We need the upper plate of the welded stand that carries a cobot arm on a vehicle.

Everything is measured from the arm's vertical axis. Below, four legs of 40 mm square steel tube end at (±130, ±130) mm. Above lies the arm's own mounting plate, aluminium, 320 mm square and 20 mm thick. It has 11 mm holes for M10 at (±130, ±75) and a 100 mm bore in the middle. The arm's cable plug comes down through that bore and must be reached by hand from the side, so keep an opening at least 150 mm across round the axis. With the arm plate on, nobody can hold a nut underneath.

The arm can tilt the joint with up to 433 N m and twist it with as much. It stands in a closed, sometimes damp cabinet. 100 a year.

The legs are steel and welded, so this is steel too: 10 mm S235, laser-cut, tapped and coated with the stand. Since no nut can be held below, the four M10 threads are in the plate itself, one diameter deep. Tilting over the shorter pitch pulls 433 / 0.15 / 2 = 1.4 kN on each screw, which is light work for M10.

The outline is 320 mm square, like the arm plate above. That leaves 10 mm outside each leg for its weld. A 210 mm square window gives a hand room round the plug and takes out 3.4 kg.

What remains is a frame 55 mm wide. The threads lie 25 mm from the window's edge and 35 mm clear of the legs' faces, measured from their centres, so a screw that runs through meets nothing.

The part in build123d (millimetres):

```python
"""Pedestal head."""

from functools import cache
from build123d import *

PEDESTAL_X = 130
HEAD_T = 10
ARM_PLATE = 320


def half_section(*corners):
    """What is revolved about Z: corners (radius, z), or (radius, z, chamfer)."""
    points = []
    for before, (r, z, *size), after in zip(corners[-1:] + corners, corners, corners[1:] + corners[:1]):
        here = Vector(r, z)
        points += [here + (Vector(*to[:2]) - here).normalized() * size[0] for to in (before, after)] if size else [here]
    return Plane.XZ * Face(Wire.make_polygon(points))


def corners_of(width, length, z=0):
    return [Pos(a * width / 2, b * length / 2, z) for a in (-1, 1) for b in (-1, 1)]


def moved(frame, spots):
    return [frame * spot for spot in spots]


def hole_shape(*steps):
    return Solid.revolve(half_section((0, 0), *steps, (0, steps[-1][1])) if steps[-1][0] else half_section((0, 0), *steps), 360, Axis.Z)


def plain(d, depth):
    return hole_shape((d / 2, 0), (d / 2, -depth))


def drill(spots, shape):
    with Locations(*spots):
        add(shape, mode=Mode.SUBTRACT)


def at_height(spots, z):
    return moved(Pos(0, 0, z), spots)


ARM_PLATE_SPOTS = corners_of(2 * PEDESTAL_X, 150)


@cache
def make_pedestal_head():
    with BuildPart() as head:
        with BuildSketch():
            RectangleRounded(ARM_PLATE, ARM_PLATE, 15)
            RectangleRounded(210, 210, 30, mode=Mode.SUBTRACT)
        extrude(amount=HEAD_T)
        drill(at_height(ARM_PLATE_SPOTS, HEAD_T), plain(10, HEAD_T))
    return head.part


result = make_pedestal_head()
```
